Six push buttons on the back of a robot each release one joint's brake. If a knee or a tool presses one by accident, an arm link drops. Design a guard that lets a fingertip through and nothing blunter.

The guard lies on the keypad's face, 86 x 42 mm with 5 mm corner radii. From the keypad's centre, the buttons sit at x -20, 0 and 20 and y ±10. They are 14 mm across and stand 1.5 mm proud of the face. Two M4 x 25 screws at (±35, 0) pass through guard and 7 mm keypad into a 4 mm tapped wall. Expect dust and some spatter. 60 a year.

Each button gets a well of its own, so a flat object that bridges the guard touches none of them. The guard is 12 mm thick. With the button 1.5 mm proud, that leaves it 10.5 mm down. The wells are 16 mm wide, 1 mm clear of the button all round, which a fingertip enters and a knee does not.

The thickness also suits the screws: 25 mm less 12 and 7 leaves 6 mm, enough to pass through the 4 mm wall.

At a pitch of 20 mm the webs between wells are 4 mm, and 3 mm remain at the long edges. PA12 is tough enough for such webs. Sixty pieces a year do not pay for a mould, so the guard is printed from nylon powder and painted. Its outline matches the keypad, and two 4.5 mm holes take the screws.

The model, in CadQuery:

```python
"""Button guard. z = 0 is the wall behind the keypad: the guard lies on the keypad's face at z = 7 and ends at z = 19."""

import cadquery as cq

CLEARANCE = {4: 4.5}

KEYPAD_OUTLINE, KEYPAD_T, BUTTON_D = (86, 42, 5), 7, 14  # outline: length, width, corner radius
BUTTONS = [(x, y) for x in (-20, 0, 20) for y in (-10, 10)]
BUTTON_GUARD_T = 12  # each brake button lies 10.5 down a well of its own, where only a fingertip reaches it
KEYPAD_SCREWS = [(-35, 0), (35, 0)]

length, width, corner = KEYPAD_OUTLINE

guard = (
    cq.Workplane("XY", origin=(0, 0, KEYPAD_T))
    .box(length, width, BUTTON_GUARD_T, centered=(True, True, False))
    .edges("|Z")
    .fillet(corner)
    .faces(">Z")
    .workplane(origin=(0, 0, 0))
    .pushPoints(BUTTONS)
    .hole(BUTTON_D + 2)
    .faces(">Z")
    .workplane(origin=(0, 0, 0))
    .pushPoints(KEYPAD_SCREWS)
    .hole(CLEARANCE[4])
)

result = guard
```
